A camera head tilts 95° each way between two arms. On one side the pivot must also let the head's cable through. Design that pivot; it is fixed to the arm, and the head turns round it.

All stations lie along the tilt axis, from the bearing's inner face outward:

- ball bearing, bore 20 mm, from 0 to 7
- lip seal for a 22 mm shaft, from 12.5 to 19.5
- end of the head's hub, at 20
- the arm's seat, a 38.1 mm recess with its floor at 25.5; three M3 screws come through it on a 28 mm circle

The cable is 3.5 mm thick and carries a moulded plug 10 mm across, which has to pass. A soft insert, 12.2 mm across when free, then seals the bore round the cable. The half-share of the head's weight, with 3 g shocks, is 34 N. Rain reaches the seal. Quantity: 20 a year.

The plug settles the bore: 10 mm must pass, so it is 11 mm. That also squeezes the 12.2 mm insert by about a tenth. Inside the 20 mm bearing seat, 4.5 mm of wall remains. With 34 N on a lever of 17 mm the stress is below 1 MPa, so strength decides nothing here.

The seal's lip runs on this surface in the wet, and a plating would wear through. I therefore turn the piece from stainless 303, which also cuts well.

The bearing seat ends at a shoulder at 7 mm. From there a 22 mm collar runs under the seal to a flange 38 mm across and 5 mm thick. The flange starts at 20.5, so it clears the turning hub by 0.5 mm, and it centres in the arm's recess. Three M3 threads in it take the arm's screws.

Both mouths of the bore have 1.5 mm chamfers, so that the cable does not chafe as the head tilts.

The part in FreeCAD (millimetres):

```python
"""Cable trunnion. z runs outward along the tilt axis; the bearing's inner face is at z = -6."""

import math
import FreeCAD as App
import Part
from FreeCAD import Vector

LEAD_IN = 0.5
SPINDLE_D, SPINDLE_COLLAR_D = 20, 22
AXIS_BEARING = (20, 23.8, 32, 7)
BOSS_L = 8
SPINDLE_BORE = 11
TILT_BEARING_AT = -6
TRUNNION_FLANGE_AT, TRUNNION_FLANGE_D, TRUNNION_FLANGE_T, TRUNNION_PCD = 14.5, 38, 5, 28


def polar(radius, angle):
    return radius * math.cos(math.radians(angle)), radius * math.sin(math.radians(angle))


def on_circle(d, count, start=45):
    return [polar(d / 2, start + 360 * k / count) for k in range(count)]


def chamfered(points):
    """The points of an outline; a third number cuts that corner by so much."""
    out = []
    for k, (a, b, *cut) in enumerate(points):
        for other in (points[k - 1], points[(k + 1) % len(points)]) if cut else ():
            way = Vector(other[0] - a, other[1] - b, 0).normalize() * cut[0]
            out.append((a + way.x, b + way.y))
        out += [] if cut else [(a, b)]
    return out


def turned(points):
    """The half section (radius, height) of a round piece."""
    corners = [Vector(r, 0, z) for r, z in chamfered(points)]
    return Part.Face(Part.makePolygon(corners + corners[:1]))


TRUNNION_SCREWS = on_circle(TRUNNION_PCD, 3, 90)


def shaft_outside(end, bearing, flange_at, flange_d, flange_t):
    shoulder = bearing + AXIS_BEARING[3]
    return [(SPINDLE_D / 2, end, 0.7), (SPINDLE_D / 2, shoulder), (SPINDLE_COLLAR_D / 2, shoulder, 0.4), (SPINDLE_COLLAR_D / 2, flange_at), (flange_d / 2, flange_at, 0.3), (flange_d / 2, flange_at + flange_t, LEAD_IN)]


IDLE_END = -BOSS_L - 2


def trunnion_outside(end):
    return shaft_outside(end, TILT_BEARING_AT, TRUNNION_FLANGE_AT, TRUNNION_FLANGE_D, TRUNNION_FLANGE_T)


TRUNNION_END, CABLE_MOUTH = TRUNNION_FLANGE_AT + TRUNNION_FLANGE_T, 1.5
CABLE_TRUNNION = trunnion_outside(IDLE_END) + [(SPINDLE_BORE / 2, TRUNNION_END, CABLE_MOUTH), (SPINDLE_BORE / 2, IDLE_END, CABLE_MOUTH)]
section = CABLE_TRUNNION
screws = TRUNNION_SCREWS
screw_d = 3

part = turned(section).revolve(Vector(0, 0, 0), Vector(0, 0, 1), 360)
holes = [Part.makeCylinder(screw_d / 2, TRUNNION_FLANGE_T + 2, Vector(x, y, TRUNNION_FLANGE_AT - 1)) for x, y in screws]

result = part.cut(holes)
Part.show(result)
```
